A ring is needed round a 100 mm thruster propeller on a small underwater vehicle, to raise its pull and to guard the blades. From the ring's trailing edge, the blade tips sweep the stations from 17 to 26 mm. Four steel struts of 4 mm hold it: they arrive from ahead, parallel to the axis at 55.5 mm radius and 90 degrees apart, and begin to bend at 51 mm, so the ring must end there. The vehicle's width allows a radius of 84 mm. The thruster gives 40 N, up to half of it on the ring, mostly ahead but also astern, and the ring gets knocked against walls. It lives in sea water and sun. Yearly need: 500.

The closer the wall to the tips, the less water slips back past them. I bore the throat to 102 mm, a gap of 1 mm, and keep it parallel from 14 to 43 mm so that the tips stay well inside it. Ahead of that a 40 mm radius opens the mouth, but only by 0.8 mm all round, and by itself it would meet the flat leading edge in a sharp corner, where the water breaks away and pull is lost. So both edges of that flat are rounded to 1.5 mm, which opens the mouth by 2 mm in all, lessens the loss and takes at most 1.4 mm of the 1.65 mm beside the struts' sockets. Astern the bore eases to 103 mm and the wall tapers to a 1.2 mm edge.

The struts set the thickness. The leading edge is 7.4 mm wide before it is rounded, for four sockets of 4.1 mm, which leaves 1.65 mm on either side; the sockets open in the 4.8 mm of flat that remains. The sockets are 12 mm deep and take epoxy; 20 N shared by four of them is a trifle for the bond. That gives 119 mm outside.

ASA stands sunlight and knocks, and is barely denser than water, so the ring hardly upsets the trim. It is fully round, so it is turned and then drilled in a jig, and no mould is needed.

The model, in CadQuery:

```python
"""Duct."""

from math import cos, radians, sin, tan
import cadquery as cq

JIG_POINT = 118
DUCT_L, DUCT_D, DUCT_THROAT, DUCT_EXIT, DUCT_TAIL = 51, 119, 102, 103, 1.2
STRUT_R = 55.5
STRUT_HOLE = 4.1
STRUT_IN_DUCT = 12
DUCT_LAND = 7.4
DUCT_ROUND = 1.5  # on both edges of the land, so that the water follows the mouth


def polar(r, angle):
    return r * cos(radians(angle)), r * sin(radians(angle))


DUCT_HOLES = [polar(STRUT_R, a) for a in range(0, 360, 90)]

duct = (
    cq.Workplane("XZ")
    .moveTo(DUCT_EXIT / 2 + DUCT_TAIL, 0)
    .radiusArc((DUCT_D / 2, DUCT_L - 8), -140)
    .radiusArc((STRUT_R + DUCT_LAND / 2, DUCT_L), -100)
    .lineTo(STRUT_R - DUCT_LAND / 2, DUCT_L)
    .radiusArc((DUCT_THROAT / 2, DUCT_L - 8), -40)
    .lineTo(DUCT_THROAT / 2, 14)
    .lineTo(DUCT_EXIT / 2, 0)
    .close()
    .revolve(360, (0, 0, 0), (0, 1, 0))
    .faces(">Z")
    .edges()
    .fillet(DUCT_ROUND)
)

# A hole with the drill's point
drill = (
    cq.Workplane("XZ")
    .polyline([
        (0, 0),
        (STRUT_HOLE / 2, 0),
        (STRUT_HOLE / 2, -STRUT_IN_DUCT),
        (0, -STRUT_IN_DUCT - STRUT_HOLE / 2 / tan(radians(JIG_POINT / 2))),
    ])
    .close()
    .revolve(360, (0, 0, 0), (0, 1, 0))
)
for x, y in DUCT_HOLES:
    duct = duct.cut(drill.translate((x, y, DUCT_L)))

result = duct
```
